The front wall of an RF match box has motors before it and 1,000 W of RF behind. 300 a year, room air. It fills x ±98, z 2 to 102, from mid-width and underside, seen from outside. Places are (x,z).

Bushes: 8 mm (-53,57); 10 mm (82,30). M12x1 jack (5.5,89.5). 12 mm socket (69.5,83), M3 12.2 each side. 5 mm monitor jack (-76,42), M2 6.1 above and below.

M4 feedthroughs: (33,97), (41,97), (29,89), (37,89), (70,9), (79,9). M4 studs: (-63,97), (64,97).

M3 drive screws: (-31.5,31), (-31.5,68), (60.5,19), (60.5,56). 3 mm stop pins, 23 N: (-39.5,56.5), (-52.5,43.5), (68.5,30).

M3 sensor: (-10.5,97.3), (-23,72.3), (24,72.3). M3 thermostat: (-52,72), (-52,96). M4 capacitor: (2,18). M3 earths: (51,93), (-92.5,15.5). Switch plate: M3 (-92.5,98), movable ±1 mm; screw ends protrude round (-79.5,93.5).

Rim, M3, 5 mm behind the face: top x -70, ±25.4, 76.2; bottom x -70, -25, 50; sides z 7.5, 53, 92.5.

The case screws into this wall's rim, and that sets the thickness. At 10 mm, an M3 thread on the middle line keeps 3.5 mm of metal on either side. The same thickness gives the bushes a long seat and the jack and feedthroughs a proper thread.

I mill it from 6061-T6 plate. Bush bores and drive screw holes are cut from one datum, so that each drive's bracket lands close to where its bevel gears mesh. The bracket's 3.4 mm holes still let it shift 0.2 mm any way on the M3 screws, so the mesh is set by hand before these are tightened. A conductive conversion coat lets the jack, the feedthroughs and the case seams earth through it.

The switch plate's M3 screw passes a 5 mm hole, which gives its 1 mm up and down. A 13 mm square window makes room for the ends of the switch's screws. The thermostat's holes are blind and leave 2 mm of wall, so they open no path for RF.

The model, in CadQuery:

```python
"""Drive plate."""

import math
import cadquery as cq

WIDTH = 200
HEIGHT = 104
SHEET = 2
SIDE, TOP = WIDTH / 2 - SHEET, HEIGHT - SHEET  # inner faces
TAB_Z = 92.5
TAB_Y = 222
LIP_Y = 221.5
LID_PITCH = 50.8
PLATE = 10
LIP_SCREWS = [((k - 1.5) * LID_PITCH, LIP_Y) for k in range(4)]
FRONT_SCREWS = [(-70, PLATE / 2)] + [(x, PLATE / 2) for x, _ in LIP_SCREWS[1:]]  # the first clears the window
SILL_SCREWS = [(x, PLATE / 2) for x in (-70, -25, 50)]
SIDE_SCREWS = [(PLATE / 2, 7.5), (PLATE / 2, TAB_Z), (TAB_Y, TAB_Z)]
SIDE_BOND = (PLATE / 2, 53)
SINK = 6
CLEAR = {2: 2.4, 3: 3.4, 4: 4.5, 5: 5.3}
PITCH = {2: 0.4, 3: 0.5, 4: 0.7, 8: 1.25, 10: 1, 12: 1}
WINDOW_AT, WINDOW = (-79.5, 93.5), 13
JACK_AT, SOCKET_AT, MONITOR_AT = (5.5, 89.5), (69.5, 83), (-76, 42)
SOCKET_PITCH, MONITOR_PITCH, SOCKET_HOLE, MONITOR_HOLE = 24.4, 12.2, 12, 5
SOCKET_SCREWS = [(SOCKET_AT[0] + s * SOCKET_PITCH / 2, SOCKET_AT[1]) for s in (-1, 1)]
MONITOR_SCREWS = [(MONITOR_AT[0], MONITOR_AT[1] + s * MONITOR_PITCH / 2) for s in (-1, 1)]
EARTH_SCREWS = [(51, 93), (-92.5, 15.5)]  # the second carries no wire
FILTERS = [(33, 97), (41, 97), (29, 89), (37, 89), (70, 9), (79, 9)]
POSTS = [(-63, 97), (64, 97)]
SWITCH_SET = 1
SWITCH_PLATE_SCREW = (-92.5, 98)
TUNE_AT, LOAD_AT = (-53, 57), (82, 30)
TUNE_POSE = -135
BUSH_D = 8
LONG_BUSH = 10
BRACKET_T = 6
MOTOR_FACE = -24.5
BRACKET_SCREWS = [(MOTOR_FACE + BRACKET_T / 2, z) for z in (-11, 26)]  # from outside, so that a drive comes off the closed box
STOP_PIN = 3
SHUNT_AT = (2, 18)
VANE_SWING = 30
SPUR_TEETH = 28
WHEEL_TEETH = 52
ROTOR_SWING = 90
LOAD_SWING = ROTOR_SWING * WHEEL_TEETH / SPUR_TEETH
STOP_LEAD = 180 - LOAD_SWING  # from the arm's middle to that of the pin it touches
STOP_R = STOP_PIN / math.sin(math.radians(STOP_LEAD))
BOARD_HOLES = [(16, 7.75), (28.5, -17.25), (-18.5, -17.25)]
BOARD_SCREWS = [(JACK_AT[0] - x, JACK_AT[1] + y) for x, y in BOARD_HOLES]
CUTOUT_AT = (-52, 84)
CUTOUT_PITCH = 24
CUTOUT_SCREWS = [(CUTOUT_AT[0], CUTOUT_AT[1] + s * CUTOUT_PITCH / 2) for s in (-1, 1)]


def polar(radius, angle, centre=(0, 0)):
    return centre[0] + radius * math.cos(math.radians(angle)), centre[1] + radius * math.sin(math.radians(angle))


DRIVE_SCREWS = [(cx + s * x, cz + s * z) for (cx, cz), s in ((TUNE_AT, -1), (LOAD_AT, 1)) for x, z in BRACKET_SCREWS]
STOP_PINS = [polar(STOP_R, -180 - TUNE_POSE + s * (VANE_SWING + STOP_LEAD), TUNE_AT) for s in (1, -1)] + [polar(STOP_R, 180, LOAD_AT)]


def tapped(body, plane, origin, places, d, depth):
    """Thread and core holes; the sign of depth is along the plane's normal."""
    core_depth = depth + math.copysign(3 * PITCH[d], depth)
    for diameter, deep in ((d, depth), (d - PITCH[d], core_depth)):
        body = (
            body.copyWorkplane(cq.Workplane(plane, origin=origin))
            .pushPoints(places)
            .circle(diameter / 2)
            .cutBlind(deep)
        )
    return body


window = (
    cq.Workplane("XZ")
    .moveTo(*WINDOW_AT)
    .rect(WINDOW, WINDOW)
    .extrude(-PLATE)
    .edges("|Y")
    .fillet(2.5)
)
plate = (
    cq.Workplane("XZ")
    .moveTo(0, HEIGHT / 2)
    .rect(2 * SIDE, TOP - SHEET)
    .extrude(-PLATE)
    .cut(window)
)

for places, d in (([TUNE_AT], BUSH_D), ([LOAD_AT], LONG_BUSH), ([JACK_AT], 12), ([SOCKET_AT], SOCKET_HOLE), ([MONITOR_AT], MONITOR_HOLE),
                  (STOP_PINS, STOP_PIN), (POSTS, CLEAR[4]), (SOCKET_SCREWS + EARTH_SCREWS + DRIVE_SCREWS, 3), (FILTERS, 4),
                  (BOARD_SCREWS[:1], CLEAR[3]), ([SWITCH_PLATE_SCREW], 3 + 2 * SWITCH_SET)):
    plate = plate.pushPoints(places).hole(d)
plate = plate.pushPoints(BOARD_SCREWS[1:]).cskHole(CLEAR[3], SINK, 90)
plate = plate.pushPoints([SHUNT_AT]).cskHole(CLEAR[4], 9, 90)

plate = tapped(plate, "XZ", (0, 0, 0), MONITOR_SCREWS, 2, -6)
plate = tapped(plate, "XZ", (0, PLATE, 0), CUTOUT_SCREWS, 3, 6.5)
rim = SIDE_SCREWS[:2] + [SIDE_BOND]
plate = tapped(plate, "XY", (0, 0, TOP), FRONT_SCREWS, 3, -7.5)
plate = tapped(plate, "XY", (0, 0, SHEET), SILL_SCREWS, 3, 7.5)
plate = tapped(plate, "YZ", (SIDE, 0, 0), rim, 3, -7.5)
plate = tapped(plate, "YZ", (-SIDE, 0, 0), rim, 3, 7.5)

result = plate
```
